At a robot's elbow this part joins the lower arm, the forearm's roll drive and a pull rod.

Datum: middle of the elbow axis (y); x backward, z up.

- Lower arm: a fork 352 mm wide inside. Two 30218 bearings (90 × 160 × 32.5), cup backs at y = ±125, with 120 × 160 × 12 seals outside.
- Forearm axis: along x at z = 300. Reducer flange at x = −253: 340 mm pilot reaching 49 mm in, 20 M12 on 372 mm.
- Gear cover at x = −88: 360 mm across, 296 mm spigot, nine M8 on 326 mm, the top one of ten left out.
- Rod: at x = 450, z = −125; its eye is 90 mm wide. Two flanged pins, 80 mm, seat at y = ±95 with ten M8 on 144 mm.
- A 45 mm conduit rises through the elbow's middle.
- Loads: 76 kN from the rod, 84 kN at the elbow.
- 200 yearly.

The rod's 76 kN has to reach the elbow bearings and the forearm's ring by a stiff path, so ring, legs and lever are one casting. Ductile iron stands the changing load, and sand cores make the hollows.

Two legs, 47 mm thick and 196 mm apart, leave the middle open for the conduit. Their bosses end at y = ±170, 6 mm clear of the fork. The lever is cored, with side walls 29 mm thick, and ends in a fork 100 mm wide inside, 5 mm clear of the rod's eye on each side.

The ring is 456 mm across, to hold the reducer's screws. On its rear face the gear cover's seat lies behind the lever, where no cutter can come straight at it. It is back-faced through the ring's own bore. The lever also hides the seat's lowest M8 hole and crowds the two beside it, so these three are drilled and tapped with an angle head, in the 145 mm between seat and lever. The legs run into the ring in a 26 mm radius, kept outside that seat.

The lever's thick end may shrink in casting, so the first ones are cut open there.

The part in build123d (millimetres):

```python
"""Elbow housing."""

import functools
import math
from collections import namedtuple
from build123d import *

Screws = namedtuple("Screws", "size length spots")
Bearing = namedtuple("Bearing", "bore od width")
Reducer = namedtuple("Reducer", "od pilot width flange carrier spigot input crank bore case_screws out_screws")
Pivot = namedtuple("Pivot", "bearing shoulder seal floor face cap thick screws")


def polar(r, angle):
    return (r * math.cos(math.radians(angle)), r * math.sin(math.radians(angle)))


def ring(count, pcd, start=0):
    return [polar(pcd / 2, start + 360 * k / count) for k in range(count)]


def posts(count, pcd, pitch):
    """Three groups of screws, one through each post of a reducer's carrier."""
    return [polar(pcd / 2, post + pitch * (k - (count - 1) / 2)) for post in (60, 180, 300) for k in range(count)]


FOREARM_UP = 300
LEVER = (450, -125)  # x and z of the rod's pivot, from the elbow axis
STOCK = 4  # on cast faces that are machined
LEAD = 1
CUP_TIGHT = 0.08
PITCH = {3: 0.5, 4: 0.7, 6: 1, 8: 1.25, 10: 1.5, 12: 1.75, 16: 2, 20: 2.5}
J4_REDUCER = Reducer(400, 340, 125, (45, 76), 290, 160, 100, 86, 66, Screws(12, 55, ring(20, 372)), Screws(16, 130, posts(4, 220, 15)))
LUG, LUG_Y = 176, (50, 95)
ROD_PIVOT = Pivot(Bearing(60, 110, 23.75), 80, 10, 10, LUG_Y[1], 168, 14, Screws(8, 20, ring(10, 144)))  # 30212
ELBOW_PIVOT = Pivot(Bearing(90, 160, 32.5), 120, 12, 125, 238, 190, 12, Screws(10, 30, ring(12, 168)))  # 30218
HOUSING_X = (-253, -88)
HOUSING = [(0, -253 - STOCK), (228, -253 - STOCK), (228, -160, 22), (182, -122, 30), (180, -88 + STOCK), (0, -88 + STOCK)]
HOUSING_LAND = 26  # length of the gear cover's bore
HOUSING_BORE, HOUSING_LEG_Y, HOUSING_BOSS, HOUSING_BOSS_Y = 296, (98, 145), 220, 170
HOUSING_SIDE = [(-245, 240), (-228, 95, 40), (-115, -70, 60), (0, -108, 100), (150, -75, 40), (170, 70, 60), (-20, 160, 90), (-100, 240)]
HOUSING_NECK = [(30, -190, -110, 140), (110, -236, -125, 150), (170, -249, -140, 181), (225, -251, -155, 209)]  # z, front, rear, half width
HOUSING_ROOM = [(-280, 72), (-75, 72, 12), (-75, 260), (40, 260), (75, 0, 40), (50, -160), (-280, -160)]
LEVER_SIDE = [(40, 140), (205, 205, 70), (310, 5, 40), (470, -44), (440, -208), (260, -165, 200), (90, -85)]
NECK_ROOM, NECK_ROOM_X = [(-96, 60), (96, 60), (96, 140, 10), (0, 104, 120), (-96, 140, 10)], (-205, -118)
LEVER_ROOM, LEVER_ROOM_Y = [(20, 100), (190, 168, 40), (280, -4, 20), (355, -4, 8), (355, -30, 8), (280, -45, 20), (238, -118, 30), (20, -30)], 62
LEVER_HORN, LEVER_HORN_AT, LEVER_PAD = 104, (345, -14), (315, -108)
ROD_SLOT = [(320, -70, 40), (600, 60), (600, -260), (235, -260)]
GEAR_COVER = 360
GEAR_COVER_SCREWS = Screws(8, 25, ring(10, 326)[1:])
COVER_RELIEF, COVER_RELIEF_R = 416, 26  # the legs run into the ring in this radius, clear of the cover's seat
MARK_ANGLE = 18  # of the pad at the ring's front edge, for the zero mark of the forearm's roll
Seat = namedtuple("Seat", "plane d high inner fit", defaults=(0, False))  # a round recess or face; the plane is its floor
Boss = namedtuple("Boss", "plane d high outer")  # a round spigot; the plane is its shoulder
Flat = namedtuple("Flat", "plane long wide")  # a faced rectangle
Holes = namedtuple("Holes", "plane spots d depth kind pitch edge", defaults=(0, 0))  # drill, tap, ream, or sink (a flat counterbore); edge: the mouth is countersunk so much
WAYS = {"+X": (1, 0, 0), "-X": (-1, 0, 0), "+Y": (0, 1, 0), "-Y": (0, -1, 0), "+Z": (0, 0, 1), "-Z": (0, 0, -1)}
CUT = Mode.SUBTRACT


def facing(way, x=0, y=0, z=0):
    return Plane((x, y, z), x_dir=(0, 0, 1) if way[1] == "X" else (1, 0, 0), z_dir=WAYS[way])


def side(sign, y, x=0, z=0):
    """The plane y from the middle, on the far (1) or near (-1) side, looking outward."""
    return facing("+Y" if sign > 0 else "-Y", x, sign * y, z)


def point(axis, u, v, along):
    return {"X": Vector(along, u, v), "Y": Vector(u, along, v), "Z": Vector(u, v, along)}[axis]


def corners_of(corners):
    """For each corner (u, v) or (u, v, radius): the corner itself, or the start, middle and end of its arc."""
    out = []
    for before, here, after in zip([corners[-1], *corners], corners, [*corners[1:], corners[0]]):
        p = Vector(*here[:2])
        if len(here) < 3:
            out.append([p])
            continue
        a, b = (Vector(*before[:2]) - p).normalized(), (Vector(*after[:2]) - p).normalized()
        half = math.radians(a.get_angle(b)) / 2
        run = here[2] / math.tan(half)
        out.append([p + a * run, p + (a + b).normalized() * (here[2] / math.sin(half) - here[2]), p + b * run])
    return out


def outline(corners, place):
    """A face through rounded corners; place(u, v) gives each point in space."""
    runs = [[place(p.X, p.Y) for p in run] for run in corners_of(corners)]
    edges = []
    for run, following in zip(runs, [*runs[1:], runs[0]]):
        edges += [Edge.make_three_point_arc(*run)] if len(run) == 3 else []
        edges += [Edge.make_line(run[-1], following[0])] if (run[-1] - following[0]).length > 1e-6 else []
    return Face(Wire(edges))


def sketch(axis, shape, along):
    """shape, across the axis: a list of corners, or a function of place."""
    def place(u, v):
        return point(axis, u, v, along)
    return shape(place) if callable(shape) else outline(shape, place)


def rectangle(u0, u1, v0, v1, r=0):
    return [(u, v, r) if r else (u, v) for u, v in ((u0, v0), (u1, v0), (u1, v1), (u0, v1))]


def circle(d, at=(0, 0)):
    return lambda place: Face(Wire(Edge.make_circle(d / 2, Plane(place(*at), x_dir=place(1, 0) - place(0, 0), z_dir=(place(1, 0) - place(0, 0)).cross(place(0, 1) - place(0, 0))))))


def oval(r0, r1, apart, at=(0, 0)):
    """Two arcs and their tangents; the second centre lies apart along u."""
    turn = math.degrees(math.acos((r0 - r1) / apart))
    points = [polar(r0, a) for a in (turn, 180, -turn)] + [(apart + polar(r1, a)[0], polar(r1, a)[1]) for a in (-turn, 0, turn)]

    def face(place):
        p = [place(at[0] + u, at[1] + v) for u, v in points]
        return Face(Wire([Edge.make_three_point_arc(*p[:3]), Edge.make_line(p[2], p[3]), Edge.make_three_point_arc(*p[3:]), Edge.make_line(p[5], p[0])]))
    return face


def prism(axis, shape, start, end, edge=0, ends=(0, -1), mode=Mode.ADD):
    """Extrudes shape from start to end, and rounds the edges of those ends."""
    with BuildPart() as feature:
        extrude(sketch(axis, shape, start), amount=abs(end - start), dir=point(axis, 0, 0, end - start).normalized())
        if edge:
            faces = feature.faces().sort_by(Axis((0, 0, 0), point(axis, 0, 0, end - start)))
            fillet([e for k in ends for e in faces[k].edges()], edge)
    add(feature.part, mode=mode)


def turned(axis, profile, at=(0, 0), mode=Mode.ADD):
    """Revolves corners (radius, along) about the axis through at."""
    revolve(outline(profile, lambda r, along: point(axis, at[0] + r, at[1], along)), Axis(point(axis, *at, 0), point(axis, 0, 0, 1)), mode=mode)


def lofted(axis, sections, ruled=False, edge=0, mode=Mode.ADD):
    """Lofts through sections (along, shape), and rounds the edges of the last."""
    with BuildPart() as feature:
        loft([sketch(axis, shape, along) for along, shape in sections], ruled=ruled)
        if edge:
            fillet(feature.faces().sort_by(Axis((0, 0, 0), point(axis, 0, 0, sections[-1][0] - sections[0][0])))[-1].edges(), edge)
    add(feature.part, mode=mode)


def tapped(plane, spots, size, depth, fine=0):
    return Holes(plane, spots, size, depth, "tap", fine or PITCH[size])


def spin(profile):
    return Solid.revolve(outline(profile, lambda r, z: Vector(r, 0, z)), 360, Axis.Z)


def removed(feature):
    """The solids that a machined feature takes away."""
    if isinstance(feature, Flat):
        return [feature.plane * Solid.make_box(feature.long, feature.wide, STOCK + 1, Plane((-feature.long / 2, -feature.wide / 2, 0)))]
    r = feature.d / 2
    if isinstance(feature, Boss):
        return [feature.plane * spin([(r, 0), (feature.outer / 2, 0), (feature.outer / 2, feature.high), (r - LEAD, feature.high), (r, feature.high - LEAD)])]
    if isinstance(feature, Seat):
        mouth = [(r, feature.high - LEAD), (r + LEAD, feature.high)] if feature.fit else [(r, feature.high)]
        return [feature.plane * spin([(0, 0), (r, 0), *mouth, (0, feature.high)])]
    floor = [(0, -feature.depth), (r, -feature.depth)]
    if feature.kind == "tap":  # the tap drill runs on for three pitches
        core, deeper = r - feature.pitch / 2, feature.depth + 3 * feature.pitch
        floor = [(0, -deeper - 0.6 * core), (core, -deeper), (core, -feature.depth), floor[1]]
    mouth = [(r, -feature.edge), (r + feature.edge, 0)] if feature.edge else [(r, 0)]
    hole = spin([*floor, *mouth, (0, 0)])
    return [hole.moved(feature.plane.location * Pos(u, v)) for u, v in feature.spots]


def pin_seat(plane, pivot, through):
    """In a fork's cheek: the bore of a flanged pin, and its screws."""
    return [Seat(plane.offset(-through), pivot.shoulder, through, pivot.shoulder - 2 * STOCK, True), tapped(plane, pivot.screws.spots, pivot.screws.size, 2.2 * pivot.screws.size)]


def bearing_seat(plane, pivot, face):
    """In an eye: the seat of a taper roller bearing and its seal."""
    return [Seat(plane, pivot.bearing.od - CUP_TIGHT, face - pivot.floor, pivot.bearing.od - 20, True)]


def mark_pad(x0, x1, radius, wide, angle, z=0):
    """A zero-mark pad on the rim; angle is counted up from the near side."""
    with BuildPart() as pad:
        prism("Y", rectangle(x0, x1, -wide / 2, wide / 2, 8), 20 - radius, -radius - 7)
    add(Pos(0, 0, z) * Rot(-angle, 0, 0) * pad.part)


@functools.cache
def housing_casting():
    with BuildPart() as housing:
        prism("Y", HOUSING_SIDE, -HOUSING_LEG_Y[1], HOUSING_LEG_Y[1], edge=16)
        lofted("Z", [(z, rectangle(front, rear, -half, half, 18)) for z, front, rear, half in HOUSING_NECK])
        prism("Y", LEVER_SIDE, -LUG_Y[1] + 4, LUG_Y[1] - 4, edge=10)
        prism("Y", circle(LEVER_HORN, LEVER_HORN_AT), -LUG_Y[1] + 1, LUG_Y[1] - 1, edge=8)
        prism("Y", circle(LUG, LEVER), -LUG_Y[1] - STOCK, LUG_Y[1] + STOCK)
        prism("Y", circle(HOUSING_BOSS - 12), -HOUSING_BOSS_Y - STOCK, HOUSING_BOSS_Y + STOCK)
        prism("Y", oval(16, 16, 44, (LEVER_PAD[0] - 22, LEVER_PAD[1])), 0, -LUG_Y[1] - 5, edge=3, ends=[-1])
        prism("Y", ROD_SLOT, -LUG_Y[0], LUG_Y[0], mode=CUT)
        prism("Y", LEVER_ROOM, -LEVER_ROOM_Y, LEVER_ROOM_Y, edge=6, mode=CUT)
        prism("X", NECK_ROOM, *NECK_ROOM_X, mode=CUT)
        prism("Y", HOUSING_ROOM, -HOUSING_LEG_Y[0], HOUSING_LEG_Y[0], mode=CUT)
        prism("X", circle(COVER_RELIEF, (0, FOREARM_UP)), HOUSING_X[1] - 1, 20, edge=COVER_RELIEF_R, mode=CUT)
        turned("X", HOUSING, (0, FOREARM_UP))
        mark_pad(HOUSING_X[0] + 2, HOUSING_X[0] + 56, 228, 60, MARK_ANGLE, FOREARM_UP)
        turned("X", [(0, -270), (J4_REDUCER.pilot / 2 - STOCK, -270), (J4_REDUCER.pilot / 2 - STOCK, -128), (HOUSING_BORE / 2 + 8, HOUSING_X[1] - HOUSING_LAND), (HOUSING_BORE / 2 - STOCK, HOUSING_X[1] - HOUSING_LAND), (HOUSING_BORE / 2 - STOCK, -70), (0, -70)], (0, FOREARM_UP), mode=CUT)
        for s in (1, -1):
            prism("Y", circle(ELBOW_PIVOT.bearing.od - 20), s * (ELBOW_PIVOT.floor - 8), s * 200, mode=CUT)
    return housing.part


J4_CASE_FACE = facing("-X", HOUSING_X[0], 0, FOREARM_UP)
GEAR_COVER_FACE = facing("+X", HOUSING_X[1], 0, FOREARM_UP)
GEAR_COVER_SEAT = Seat(GEAR_COVER_FACE, GEAR_COVER + 6, STOCK, HOUSING_BORE - 2 * STOCK)  # behind the lever, so it is faced through the bore
HOUSING_CUTS = [
    Seat(J4_CASE_FACE, 464, STOCK, J4_REDUCER.pilot - 2 * STOCK), Seat(J4_CASE_FACE.offset(-52), J4_REDUCER.pilot, 52, J4_REDUCER.pilot - 2 * STOCK, True), tapped(J4_CASE_FACE, J4_REDUCER.case_screws.spots, 12, 28),
    GEAR_COVER_SEAT, Seat(facing("-X", HOUSING_X[1] + STOCK + 1, 0, FOREARM_UP), HOUSING_BORE, HOUSING_LAND + STOCK + 1, HOUSING_BORE - 2 * STOCK, True), tapped(GEAR_COVER_FACE, GEAR_COVER_SCREWS.spots, 8, 18),
    *[cut for s in (1, -1) for face in [side(s, LUG_Y[1], *LEVER)] for cut in (
        Seat(side(s, HOUSING_BOSS_Y), HOUSING_BOSS - 8, STOCK, ELBOW_PIVOT.bearing.od - 2 * STOCK), *bearing_seat(side(s, ELBOW_PIVOT.floor), ELBOW_PIVOT, HOUSING_BOSS_Y),
        Seat(face, LUG + 2, STOCK, ROD_PIVOT.shoulder - 2 * STOCK), *pin_seat(face, ROD_PIVOT, LUG_Y[1] - LUG_Y[0] + 1))],
    tapped(side(-1, LUG_Y[1] + 5, *LEVER_PAD), [(-22, 0), (22, 0)], 8, 14),
]
blank = housing_casting()
features = HOUSING_CUTS

with BuildPart() as piece:
    add(blank)
    for kind in (None, "sink", "drill", "ream", "tap"):  # faces and seats first
        if cuts := [solid for feature in features if getattr(feature, "kind", None) == kind for solid in removed(feature)]:
            add(cuts, mode=CUT)

result = piece.part
```
